A two-jaw air gripper needs 1,200 of these a year: the lever that turns a piston's pull into grip on the right side. All sizes are from its pivot axis; the gripper's centre lies 13 mm to the left.
- Turns on a 3 mm dowel in a slot 7 mm wide, floor 5 mm below, from 9° open to 3° past upright
- Driven by a 2 mm cross pin at 13 mm, which travels from 1.55 above to 1.2 below the pivot
- The pin's rod head is 2 mm thick, 4.4 wide and rises 2 above the pin. Behind it runs the other jaw's fork, up to 2.4 above the pin
- Under the arm the rod carries a crosshead 9 mm wide, which moves with the pin and has its top 3.6 below it
- It should shield the pin from above
- Enters from the right, when the pin is already there
- Takes 27 N from the pin, about 50 N in blows, over 10 million cycles
- Carries a finger on two M3 screws at 13.5 and 21.5 mm height
- Must be light

The shield decides the shape. The arm keeps its full 6.85 mm width on top and runs level, with the jaw open, to just past the pin. Underneath, from 10.2 mm outwards, it is cut away behind a front fork 2.3 mm thick. The ceiling of that cut is 2.2 mm above the pivot line, which clears both the rod head and the other jaw's fork. The roof also ties the fork to the whole width of the arm.

The fork slot is 2.08 mm wide for the 2 mm pin and flares at its mouth, because the jaw is pushed in blind from the side. Below it the arm deepens to leave a tine of 1.96 mm, since that side takes the closing pull and the opening blow.

I mill it from 7075-T6, which is light and strong enough for the blows, and hard anodise it. The eye is reamed to 3.07 mm, with room for the coat, and runs on the dowel with MoS2 paste.

CAD program (FreeCAD, mm):

```python
"""Right jaw, finger upright and pivot axis on Y. Drawn from behind: +X runs to the gripper's centre, +Y to its front."""

import FreeCAD as App
import Part
from FreeCAD import Vector
from math import cos, radians, sin, tan

M3 = 3
PIVOT_X = 13
LEAD = 0.3
OPEN_ANGLE = 9
JAW_W, JAW_EDGE = 6.85, 0.15
JAW_INNER, JAW_OUTER, JAW_TIP = 2, 2.7, 25
JAW_CORNER = 0.3
EYE_D = 3.07
ARM_ROOT, ROOT_R = 5.3, 2
FINGER_HOLES = (13.5, 21.5)  # two M3 finger threads
FINGER_MOUTH = 3.4
ROOF_LENGTH = 13.2  # top of the right arm, level when the jaws are open
CEILING, LAP_R = 2.2, 1.3  # underside of that roof
LAP_U, LAP_T = 10.2, 2.3  # each arm is thinned to a fork beside the rod head
FORK_V, FORK_W, FORK_U = -0.5, 2.08, 12.8  # slot for the drive pin
FLARE_U, FLARE_ANGLE = 13.5, 30  # its mouth flares by 0.4 below and 0.7 above, beyond the track of the pin
BELLY_FROM, BELLY_TO, BELLY_V = 9, 11.5, -3.5  # each arm deepens under its fork, for the tine that bears the grip and the opening blow
ARM_X, ARM_Z = cos(radians(OPEN_ANGLE)), sin(radians(OPEN_ANGLE))
HEEL = (-JAW_OUTER, -JAW_OUTER)
BELLY = [(BELLY_FROM, -JAW_OUTER), (BELLY_TO, BELLY_V)]
NOSE = (JAW_INNER + ROOF_LENGTH * ARM_X, ARM_ROOT - ROOF_LENGTH * ARM_Z)
CHIN = (NOSE[0] - (NOSE[1] - BELLY_V) * ARM_Z / ARM_X, BELLY_V)


def sink(mouth, point, direction):
    """A 90 degree countersink, mouth wide at the point."""
    return Part.makeCone(mouth / 2, 0, mouth / 2, point, direction)


def rounded(corners):
    """Closed wire in the XZ plane through (point, radius) corners; radius 0 leaves a corner sharp."""
    points = [Vector(u, 0, v) for (u, v), _ in corners]
    bends = []
    for i, (_, radius) in enumerate(corners):
        p = points[i]
        if radius == 0:
            bends.append((p,))
            continue
        a = (points[i - 1] - p).normalize()
        b = (points[(i + 1) % len(points)] - p).normalize()
        half = a.getAngle(b) / 2
        middle = (a + b).normalize() * (radius / sin(half) - radius)
        reach = radius / tan(half)
        bends.append((p + a * reach, p + middle, p + b * reach))
    edges = []
    for i, bend in enumerate(bends):
        edges.append(Part.LineSegment(bends[i - 1][-1], bend[0]).toShape())
        if len(bend) == 3:
            edges.append(Part.Arc(*bend).toShape())
    return Part.Wire(edges)


def slab(wire, start, end):
    """Solid from y = start to y = end, over a wire in the XZ plane."""
    face = Part.Face(wire)
    face.translate(Vector(0, start, 0))
    return face.extrude(Vector(0, end - start, 0))


def finger_corners():
    """Root and tip, which both jaws share."""
    return [(JAW_INNER, ARM_ROOT), (JAW_INNER, JAW_TIP), (-JAW_OUTER, JAW_TIP)]


def right_outline():
    """The arm keeps its top level and ends square to it."""
    root, *tip = finger_corners()
    return rounded(
        [(root, ROOT_R)]
        + [(p, JAW_CORNER) for p in (*tip, HEEL)]
        + [(p, ROOT_R) for p in BELLY]
        + [(p, JAW_CORNER) for p in (CHIN, NOSE)]
    )


def flare(half, end):
    """Corners of the mouth of a fork, half wide each side of its middle, flared as far as u = end."""
    wide = half + (end - FLARE_U) * tan(radians(FLARE_ANGLE))
    return [(FLARE_U, FORK_V - half), (end, FORK_V - wide), (end, FORK_V + wide), (FLARE_U, FORK_V + half)]


part = slab(right_outline(), -JAW_W / 2, JAW_W / 2)
rims = [e for e in part.Edges if abs(abs(e.CenterOfMass.y) - JAW_W / 2) < 1e-4]
part = part.makeChamfer(JAW_EDGE, rims)

# Lap: room for the rod head and the other fork
lap = rounded([
    ((LAP_U, CEILING), LAP_R),
    ((LAP_U + PIVOT_X, CEILING), 0),
    ((LAP_U + PIVOT_X, CEILING - JAW_TIP), 0),
    ((LAP_U, CEILING - JAW_TIP), 0),
])
part = part.cut(slab(lap, -JAW_W / 2, JAW_W / 2 - LAP_T))

# Fork slot with its flared mouth
half = FORK_W / 2
low, high = (FORK_U, FORK_V - half), (FORK_U, FORK_V + half)
sides = Part.makePolygon([Vector(u, 0, v) for u, v in (low, *flare(half, NOSE[0]), high)])
bottom = Part.Arc(
    Vector(high[0], 0, high[1]),
    Vector(FORK_U - half, 0, FORK_V),
    Vector(low[0], 0, low[1]),
).toShape()
part = part.cut(slab(Part.Wire([*sides.Edges, bottom]), 0, JAW_W / 2))

# Pivot eye
part = part.cut(Part.makeCylinder(EYE_D / 2, JAW_W, Vector(0, -JAW_W / 2, 0), Vector(0, 1, 0)))
for side in (-1, 1):
    part = part.cut(sink(EYE_D + 2 * LEAD, Vector(0, side * JAW_W / 2, 0), Vector(0, -side, 0)))

# Finger threads
for v in FINGER_HOLES:
    mouth = Vector(JAW_INNER, 0, v)
    part = part.cut(Part.makeCylinder(M3 / 2, JAW_INNER + JAW_OUTER, mouth, Vector(-1, 0, 0)))
    part = part.cut(sink(FINGER_MOUTH, mouth, Vector(-1, 0, 0)))

result = part.removeSplitter()
Part.show(result)
```
